A camera pod hangs between two hollow arms, and each arm needs an outer cover that keeps sewage out and gas at 0.83 bar in; one design should serve both. Heights count outward from the fork's centre plane, positions from the pan axis. The arm's face is at 37 mm. Its outline is a 29.5 mm radius round the axis, widening to 63 mm at its root, 76.5 behind. An O-ring in that face surrounds the works. Inside one arm a clutch nut, 14 mm across, reaches 45.25 on the axis, and a small motor and screw heads reach 45, and the motor's worm 44.2; the support at the worm's end, 43 high, stands out 22.7 to one side of the axis. In the other arm a screw head reaches 44.8. The whole head spins, so nothing may pass 62 mm from its axis, which runs midway between the arms. Expect knocks on the pipe wall. 400 a year.

Everything inside ends at about 45, so I put the outside at 47 and hollow the cover closely over the works. It is milled from 6061-T6, 10 mm thick overall.

The hollow has three depths. Most of it reaches 45.3 and leaves a 1.7 mm roof. A 16 mm recess on the axis goes to 45.7 for the clutch nut. Toward the root and at the outer edge of two side bulges it stops at 43.3, where more metal can stay. Where the thin roof is widest, 42 mm, 0.83 bar bends it to about 0.083 x 42² / (2 x 1.7²) = 25 MPa.

The outer edge has a bevel 8 wide and 6 deep, so it slides off a pipe wall instead of catching, and the hollow still leaves about 1.6 mm of wall behind it at the thinnest place. Six M2.5 screws stand outside the O-ring, with their heads sunk to 39.5. The shape is symmetrical about its length, so it fits either arm.

The part in CadQuery (millimetres):

```python
"""Arm cover."""

import math
import cadquery as cq

CLEAR = {1.6: 1.8, 2: 2.4, 2.5: 2.9, 3: 3.4, 4: 4.5, 5: 5.5, 6: 6.6}
COUNTERBORE = {2.5: 5, 3: 6, 4: 7.5, 6: 10.5}
ARM_R = 29.5
ARM_ROOT_H = 63
FORK_BACK = -76.5
FORK_CORNER = 5
ARM_SEAM_Y = 37
COVER_Y = 47
COVER_BEVEL, COVER_ROLL, COVER_BLENDS = (8, 6), (24, 2.5), (6, 2)  # across and deep: the edge, and the roll-off toward the root
COVER_SCREWS, COVER_SEAT_Y = [(x, way * z) for x, z in ((-71.5, 26.5), (-31.5, 23), (11.8, 19.7)) for way in (-1, 1)], 39.5
ARM_ROOM = (-71.5, 18)
ARM_BULGE, ARM_BULGE_R, ARM_BLEND = (-1.5, 14.5), (9, 6.5), 8  # middle; radius at the seam and at the ceiling; the O-ring bends on three cords and more
COVER_STEP_Y, COVER_CEILING_Y, COVER_CEILING_X, COVER_RECESS = 43.3, 45.3, -60, (16, 45.7)


def polar(r, angle):
    return r * math.cos(math.radians(angle)), r * math.sin(math.radians(angle))


def seam_plane():
    return cq.Workplane("XY", origin=(0, 0, ARM_SEAM_Y))


def arm_block():
    """Seen from the side: round about the pan axis, a little taller at the root."""
    x, y = FORK_BACK, ARM_ROOT_H / 2
    touch = math.degrees(math.atan2(y, x) - math.acos(ARM_R / math.hypot(x, y)))
    return (
        seam_plane()
        .moveTo(*polar(ARM_R, touch))
        .lineTo(x, y)
        .lineTo(x, -y)
        .lineTo(*polar(ARM_R, -touch))
        .threePointArc((ARM_R, 0), polar(ARM_R, touch))
        .close()
        .extrude(COVER_Y - ARM_SEAM_Y, clean=False)
    )


def cover_skin():
    """Heights count outward from the fork's centre plane."""
    across, deep = COVER_BEVEL
    skin = arm_block().faces(">Z").edges("not <X").chamfer(deep, across)
    for height, r in zip((COVER_Y - deep, COVER_Y), COVER_BLENDS):
        skin = (
            skin.edges()
            .filter(lambda e: abs(e.Center().z - height) < 0.01 and e.Center().x > FORK_BACK + 1)
            .fillet(r)
        )

    # roll-off toward the root
    start, end = (FORK_BACK + COVER_ROLL[0], COVER_Y), (FORK_BACK, COVER_Y - COVER_ROLL[1])
    roll_r = (COVER_ROLL[0] ** 2 + COVER_ROLL[1] ** 2) / (2 * COVER_ROLL[1])
    half = math.atan2(COVER_ROLL[1], COVER_ROLL[0])
    middle = (start[0] - roll_r * math.sin(half), start[1] - roll_r * (1 - math.cos(half)))
    roll = (
        cq.Workplane("XZ")
        .moveTo(*start)
        .threePointArc(middle, end)
        .lineTo(end[0], COVER_Y + 1)
        .lineTo(start[0], COVER_Y + 1)
        .close()
        .extrude(ARM_ROOT_H, both=True)
    )

    corners = arm_block().cut(arm_block().edges("|Z and <X").fillet(FORK_CORNER))
    return skin.cut(roll).cut(corners)


def arm_room(top, rear, corner, bulge):
    """Inside the cover's O-ring; it bulges between the screws to take the worm's end."""
    r, depth = ARM_ROOM[1], top - ARM_SEAM_Y
    bulges = seam_plane().pushPoints([(ARM_BULGE[0], way * ARM_BULGE[1]) for way in (-1, 1)]).circle(bulge).extrude(depth)
    return (
        seam_plane()
        .moveTo(0, r)
        .lineTo(rear, r)
        .lineTo(rear, -r)
        .lineTo(0, -r)
        .threePointArc((r, 0), (0, r))
        .close()
        .extrude(depth)
        .edges("|Z and <X")
        .fillet(corner)
        .union(bulges)
        .edges("|Z")
        .filter(lambda e: abs(math.dist((e.Center().x, abs(e.Center().y)), ARM_BULGE) - bulge) < 0.01)
        .fillet(ARM_BLEND)
    )


room = arm_room(COVER_STEP_Y, ARM_ROOM[0], 6, ARM_BULGE_R[0])
# The deeper part of the cover's hollow.
ceiling = arm_room(COVER_CEILING_Y, COVER_CEILING_X, 4.5, ARM_BULGE_R[1])
recess = seam_plane().circle(COVER_RECESS[0] / 2).extrude(COVER_RECESS[1] - ARM_SEAM_Y)

cover = cover_skin().cut(room).cut(ceiling).cut(recess)

# The screws' heads bear on the seats.
cover = (
    cover.copyWorkplane(cq.Workplane("XY", origin=(0, 0, COVER_Y)))
    .pushPoints(COVER_SCREWS)
    .cboreHole(CLEAR[2.5], COUNTERBORE[2.5], COVER_Y - COVER_SEAT_Y)
)

result = cover
```
